- Seals the foot of a hollow socket pedestal against a motor's housing, to IP65.
- The pedestal's foot is 42 mm square with 2.5 mm corner radii. Its walls are 3.5 mm thick at the middle of each side.
- Four metal collars, 5.4 mm across, stand on a 31 mm square about the centre. They hold the two flat faces 1.2 mm apart.
- Four motor leads and an earth lug lie in the open middle.
- Both faces are flat, painted metal. Oil and coolant splash the outside.
- 20,000 a year.

Metal collars fix the gap at 1.2 mm, so the sheet's thickness sets the squeeze. At 1.5 mm it is pressed by 0.3 mm, or 20%, however hard the screws are tightened. NBR stands oil and coolant.

The outline follows the foot. The middle is a plain 34 mm round hole, which leaves 4 mm of rubber at the middle of each side. That covers the 3.5 mm wall with 0.5 mm to spare.

The collar holes are 5.5 mm, so the collars place the gasket and no rubber gets under them. A flat shape with round holes can be cut from sheet in one press of a steel-rule die.

CAD program (OpenSCAD, mm):

```openscad
// Pedestal gasket.

$fn = 96;

PEDESTAL = 42;
POCKET = 35;
SOCKET_HOLES = 31;
GASKET_T = 1.5;
GASKET_HOLE = 5.5;
SOCKET_SCREWS = [for (p = [[1, 1], [-1, 1], [-1, -1], [1, -1]]) p * SOCKET_HOLES / 2];

module rounded_square(size, r) {
    offset(r = r)
        square(size - 2 * r, center = true);
}

linear_extrude(height = GASKET_T)
    difference() {
        rounded_square(PEDESTAL, 2.5);
        circle(r = POCKET / 2 - 0.5);
        for (p = SOCKET_SCREWS)
            translate(p)
                circle(d = GASKET_HOLE);
    }
```
